The moving half of a folding drone arm joins the outer tube to the hinge and carries the lock. Take x outward along the arm from a point beside the pivot.

The pivot is vertical at (0, 22), between two ears 22 mm apart; two flanged bushes (5 bore, 7 outside, 1 mm flange) go in from above and below. The fixed half fills y < 0 out to x = 25 and leaves a throat 15 mm wide, 38 high, for y = 0 to 15.

A lock collar slides on from the outer end. It has an M36 x 2 thread from x = 33 to 60 when tight, and a cone, 37.6 mm at x = 9 and 36.4 at 25, shared by both halves. An O-ring with 2 mm cord has to drag in it.

The outer tube is 30 mm, held by a 3 mm cross pin. An acetal liner, 23.8 mm outside and 18 inside, keeps the cable off the metal from x = -7 to 30; the tube's end traps its flange, 29.8 mm across and 1 thick, at the bottom of the tube's seat. A 15.6 x 8.3 plug passes through the liner. Lift: 120 N at x = 362. Yearly: 600.

Cone, thread and tube seat must share one axis or the collar binds, so they are turned in one chucking from 7075-T6. The block, lug and half lap are milled afterwards.

The lug is 19.9 mm high, which with two 1 mm flanges leaves 0.1 mm in the 22 mm gap. The block behind it is 14.85 mm wide and rounded, so it turns in the throat. Up to x = 25.15 everything at y < 0 is cut away for the other half, and the flat left there is the open stop.

The thread runs from x = 30 to 60. The 33 mm neck before it holds the O-ring; the tail behind it, also 33 mm, lets the collar slide on. The tube seat is 30.1 mm and 38 deep, under the thread, which keeps the hinge short. At the thread's root 40 N m gives 31 MPa, and at the pin hole about 38, so the thin walls there suffice.

The model, in FreeCAD:

```python
"""Hinge knuckle."""

import FreeCAD as App
import Part
from FreeCAD import Vector

TUBE_BORE = 30.1
LEAD_IN = 0.5
PIVOT_Y = 22
HINGE_H = 38
HINGE_BORE = 24
BAND_END = 7
EAR_R, LUG_R, LUG_H, LAP_END, LAP_PLAY = 7, 7, 19.9, 25, 0.15
THROAT_R = (PIVOT_Y - EAR_R) / 2
CONE_START, CONE_D, CONE_END_D = 9, 37.6, 36.4  # the taper that the collar wedges over
LOCK_D = 36
LOCK_START = 30
LOCK_END = 60
KNUCKLE_END, KNUCKLE_TAIL_D, TUBE_PIN_X, TUBE_PIN_D = 68, 33, 63.5, 3
BUSH_D = 7
X, Y = Vector(1, 0, 0), Vector(0, 1, 0)


def plate(points, arc_mid, height):
    """A plate centred on z = 0; an arc through arc_mid closes its outline."""
    points = [Vector(x, y, -height / 2) for x, y in points]
    mid = Vector(arc_mid[0], arc_mid[1], -height / 2)
    arc = Part.Arc(points[-1], mid, points[0]).toShape()
    outline = Part.Wire(Part.makePolygon(points).Edges + [arc])
    return Part.Face(outline).extrude(Vector(0, 0, height))


def cutter(radius, height, base, axis, turn):
    """A cylinder turned about its axis, to keep its seam out of the material where possible."""
    return Part.makeCylinder(radius, height, base, axis).rotated(base, axis, turn)


KNUCKLE_PROFILE = [(BAND_END, CONE_D / 2), (CONE_START, CONE_D / 2), (LAP_END, CONE_END_D / 2), (LAP_END + 1, CONE_END_D / 2 - 0.1), (LAP_END + 1, KNUCKLE_TAIL_D / 2),
                   (LOCK_START, KNUCKLE_TAIL_D / 2), (LOCK_START, LOCK_D / 2), (LOCK_END - 1.5, LOCK_D / 2), (LOCK_END, KNUCKLE_TAIL_D / 2),
                   (KNUCKLE_END - LEAD_IN, KNUCKLE_TAIL_D / 2), (KNUCKLE_END, KNUCKLE_TAIL_D / 2 - LEAD_IN)]

# The block that lies in the fork's throat
r = THROAT_R - LAP_PLAY / 2
block = plate([(0, 0), (BAND_END, 0), (BAND_END, 2 * r), (0, 2 * r)], (-r, r), HINGE_H)

# The lug that reaches the pivot
lug = plate([(-LUG_R, PIVOT_Y), (-LUG_R, THROAT_R), (BAND_END, THROAT_R), (BAND_END, 2 * THROAT_R), (LUG_R, PIVOT_Y)],
            (0, PIVOT_Y + LUG_R), LUG_H)

# Drawn on the -y side, so that the seam falls where the half lap is cut
profile = [(BAND_END, 0), (KNUCKLE_END, 0)] + KNUCKLE_PROFILE[::-1] + [(BAND_END, 0)]
profile = Part.makePolygon([Vector(x, -y, 0) for x, y in profile])
knuckle = Part.Face(profile).revolve(Vector(0, 0, 0), X, 360)

# the half lap
knuckle = knuckle.cut(Part.makeBox(HINGE_H, HINGE_H, 2 * HINGE_H,
                                   Vector(LAP_END + LAP_PLAY - HINGE_H, -HINGE_H, -HINGE_H)))
knuckle = knuckle.fuse(block).removeSplitter()
knuckle = knuckle.fuse(lug).removeSplitter()

# run-out of the cutter
for z in (-(LUG_H + 6) / 2, (LUG_H + 6) / 2):
    knuckle = knuckle.cut(cutter(3, EAR_R, Vector(BAND_END, 2 * THROAT_R - LAP_PLAY, z), Y, -90))

knuckle = knuckle.cut(cutter(TUBE_BORE / 2, KNUCKLE_END - LOCK_START, Vector(LOCK_START, 0, 0), X, 90))
knuckle = knuckle.cut(cutter(HINGE_BORE / 2, KNUCKLE_END + PIVOT_Y, Vector(-PIVOT_Y, 0, 0), X, 90))
knuckle = knuckle.removeSplitter()

rim = [e for e in knuckle.Edges
       if isinstance(e.Curve, Part.Circle)
       and abs(e.Curve.Radius - TUBE_BORE / 2) < 0.001
       and abs(e.CenterOfMass.x - KNUCKLE_END) < 0.001]
knuckle = knuckle.makeChamfer(LEAD_IN, rim)

for x, y, d in ((0, PIVOT_Y, BUSH_D), (TUBE_PIN_X, 0, TUBE_PIN_D)):
    knuckle = knuckle.cut(Part.makeCylinder(d / 2, 2 * HINGE_H, Vector(x, y, -HINGE_H)))

result = knuckle.removeSplitter()
Part.show(result)
```
